This piece hangs a hopping robot leg from a horizontal carbon boom of 10 mm diameter. A separate cap closes over the boom from above, with four M4 screws that stand 10 mm from the spigot's axis along the boom and 9 mm across it. The leg ends in an upright metal spigot, 9.94 mm in diameter, which rises 27 mm from a shoulder 38 mm below the boom's axis. Two crossed 3.1 mm holes pass through it 11.5 mm above the shoulder. On the shoulder stands a curved dog, 5.2 to 6.9 mm from the spigot's axis, 3.6 mm high and 80 degrees long. The boom carries a cross pin, 3 x 20 mm, 22 mm inboard of the spigot, and ends 30 mm outboard of it.

By hand, the leg must turn 90 degrees about the spigot and roll 25 degrees about the boom, with a stop at each end. Hops are made at the 90 and 25 degree stops. They push up with 20 N and drag sideways with 5 N, up to 417 mm below the shoulder. Three a year, indoors.

With the leg rolled 25 degrees, push and drag both act across the spigot: 20 sin 25 + 5 cos 25 = 13 N. With the foot in line with the spigot, that brings 13 x 0.417 = 5.4 N m into its seat. The neck round it is 14.5 x 18 mm and, while the screw holds its halves on the spigot, sees about 7 MPa, so solid PETG will do. It is printed on end, so that the neck bends along its layers, and the 10 mm seat is reamed.

A 1.2 mm slit lets an M3 screw close the neck on the spigot. The same screw passes through one of the spigot's cross holes, so the setting can't slip. The slit stops 14 mm below the boom's axis and the spigot reaches to 11 mm, so its tip sits in closed material and doesn't pry the slit open. Flares of 18 mm radius spread the load into the 60 mm clamp block.

A notch of 172 degrees in the collar lets the 80 degree dog turn 92, one degree past each setting. A fan-shaped pocket does the same work for the boom's pin: its flanks stop the roll at 0 and 25 degrees. Nut slots open to the sides.

CAD program (FreeCAD, mm):

```python
"""Boom bracket. The lower half of the boom clamp; its slit neck grips the stem's spigot."""

import math
import FreeCAD as App
import Part
from FreeCAD import Vector

STEM_DROP = 60
SWIVEL_SPAN = 90
ROLL_SPAN = 25
OVERTRAVEL = 2  # degrees that the notch gives beyond the quarter turn, half of them at each end
TUBE_D = 10
LEAD_IN = 0.5
M3_HOLE = 3.4
M4_HOLE = 4.5
STEM_TOP = 22
SPIGOT_D = 10
SPIGOT_L = 27
SPIGOT_ROOM = 3
PIN_D = 3
BOOM_PIN_L = 20
BRACKET_PIN_X = -22
PIN_ROOM = 0.4
DOG_H = 3.6
DOG_ANGLE = 80
DOG_PLAY = 0.3
BRACKET_L = 60
CLAMP_W = 26
CLAMP_GAP = 0.8
BRACKET_H = 10
NECK_L, NECK_W, NECK_END, NECK_FLARE, NECK_COLLAR_D, NECK_BOLT, NECK_SLIT, NECK_SLIT_TOP = 14.5, 18, 34, 18, 14, 26.5, 1.2, 14
NECK_SEAT = 7.5
BRACKET_SCREW_X = 10
CLAMP_SCREW_Y = 9
CLAMP_NUT_Z = -8
NUT_SLOT_Y = 4.7
NUT_SLOT_Z = -19
M3_HEAD_ROOM = 6.2
M3_NUT_ROOM = 5.8
M4_NUT_ROOM = 7.3


def block(x, y, z):
    """A box between two values on each axis."""
    return Part.makeBox(abs(x[1] - x[0]), abs(y[1] - y[0]), abs(z[1] - z[0]), Vector(min(x), min(y), min(z)))


def both(size):
    return -size / 2, size / 2


def hole(part, at, along, d, depth, lead_in=0.0):
    part = part.cut(Part.makeCylinder(d / 2, depth, Vector(*at), Vector(*along)))
    if lead_in:
        part = part.cut(Part.makeCone(d / 2 + lead_in, d / 2, lead_in, Vector(*at), Vector(*along)))
    return part


DOG_START = -(SWIVEL_SPAN + DOG_ANGLE) / 2
NOTCH = (DOG_START - OVERTRAVEL / 2, DOG_START + DOG_ANGLE + SWIVEL_SPAN + OVERTRAVEL / 2)


def clamp_screws(x):
    return [(sx * x, sy * CLAMP_SCREW_Y) for sx in (-1, 1) for sy in (-1, 1)]


def clamp_nut_slots(part, pitch):
    """Screw holes of a clamp's lower half, and the slots that keep its nuts from turning."""
    for x, y in clamp_screws(pitch):
        part = hole(part, (x, y, 0), (0, 0, -1), M4_HOLE, -CLAMP_NUT_Z)
        part = part.cut(block((x - M4_NUT_ROOM / 2, x + M4_NUT_ROOM / 2), (math.copysign(NUT_SLOT_Y, y), 2 * y), (NUT_SLOT_Z, CLAMP_NUT_Z)))
    return part


def roll_pocket(part):
    """The room that the boom's pin sweeps as the bracket rolls. One pair of flanks sets the leg upright; the other sets its working tilt, and takes the push of each hop"""
    room = (PIN_D + PIN_ROOM) / 2
    sweep = []
    for step in range(3):
        pin = block((BRACKET_PIN_X - room, BRACKET_PIN_X + room), both(BOOM_PIN_L + 2 * PIN_ROOM), both(PIN_D))
        pin.rotate(Vector(0, 0, 0), Vector(1, 0, 0), -step * ROLL_SPAN / 2)
        sweep.append(pin)
    return part.cut(sweep[0].multiFuse(sweep[1:]).removeSplitter())


end, flare = NECK_L / 2 + NECK_FLARE, BRACKET_H + NECK_FLARE
foot = STEM_DROP - STEM_TOP

part = block(both(BRACKET_L), both(CLAMP_W), (-BRACKET_H, -CLAMP_GAP / 2))

y = -NECK_W / 2
mid = NECK_FLARE * math.sqrt(0.5)
left_top, right_top = Vector(-end, y, -BRACKET_H), Vector(end, y, -BRACKET_H)
left, right = Vector(-NECK_L / 2, y, -flare), Vector(NECK_L / 2, y, -flare)
left_end, right_end = Vector(-NECK_L / 2, y, -NECK_END), Vector(NECK_L / 2, y, -NECK_END)
outline = Part.Wire([
    Part.Arc(left_top, Vector(-end + mid, y, -flare + mid), left).toShape(),
    Part.LineSegment(left, left_end).toShape(),
    Part.LineSegment(left_end, right_end).toShape(),
    Part.LineSegment(right_end, right).toShape(),
    Part.Arc(right, Vector(end - mid, y, -flare + mid), right_top).toShape(),
    Part.LineSegment(right_top, left_top).toShape(),
])
neck = Part.Face(outline).extrude(Vector(0, NECK_W, 0))
part = part.fuse(neck).removeSplitter()

collar = Part.makeCylinder(NECK_COLLAR_D / 2, foot - NECK_END, Vector(0, 0, -foot))
part = part.fuse(collar).removeSplitter()

part = hole(part, (-BRACKET_L / 2, 0, 0), (1, 0, 0), TUBE_D, BRACKET_L, LEAD_IN)
part = hole(part, (0, 0, -foot), (0, 0, 1), SPIGOT_D, SPIGOT_L + SPIGOT_ROOM, LEAD_IN)

notch = Part.makeCylinder(NECK_COLLAR_D, DOG_H + DOG_PLAY, Vector(0, 0, -foot), Vector(0, 0, 1), NOTCH[1] - NOTCH[0])
notch.rotate(Vector(0, 0, 0), Vector(0, 0, 1), NOTCH[0])
part = part.cut(notch)

part = part.cut(block(both(BRACKET_L), both(NECK_SLIT), (-foot, -NECK_SLIT_TOP)))
part = hole(part, (0, -NECK_W / 2, -NECK_BOLT), (0, 1, 0), M3_HOLE, NECK_W)

corner = M3_NUT_ROOM / 2 / math.cos(math.radians(30))
hexagon = Part.makePolygon([
    Vector(corner * math.cos(math.radians(60 * i)), -NECK_SEAT, -NECK_BOLT + corner * math.sin(math.radians(60 * i)))
    for i in (0, 1, 2, 3, 4, 5, 0)
])
part = part.cut(Part.Face(hexagon).extrude(Vector(0, -NECK_W, 0)))
part = hole(part, (0, NECK_SEAT, -NECK_BOLT), (0, 1, 0), M3_HEAD_ROOM, NECK_W)

part = clamp_nut_slots(part, BRACKET_SCREW_X)
part = roll_pocket(part)

result = part.removeSplitter()
Part.show(result)
```
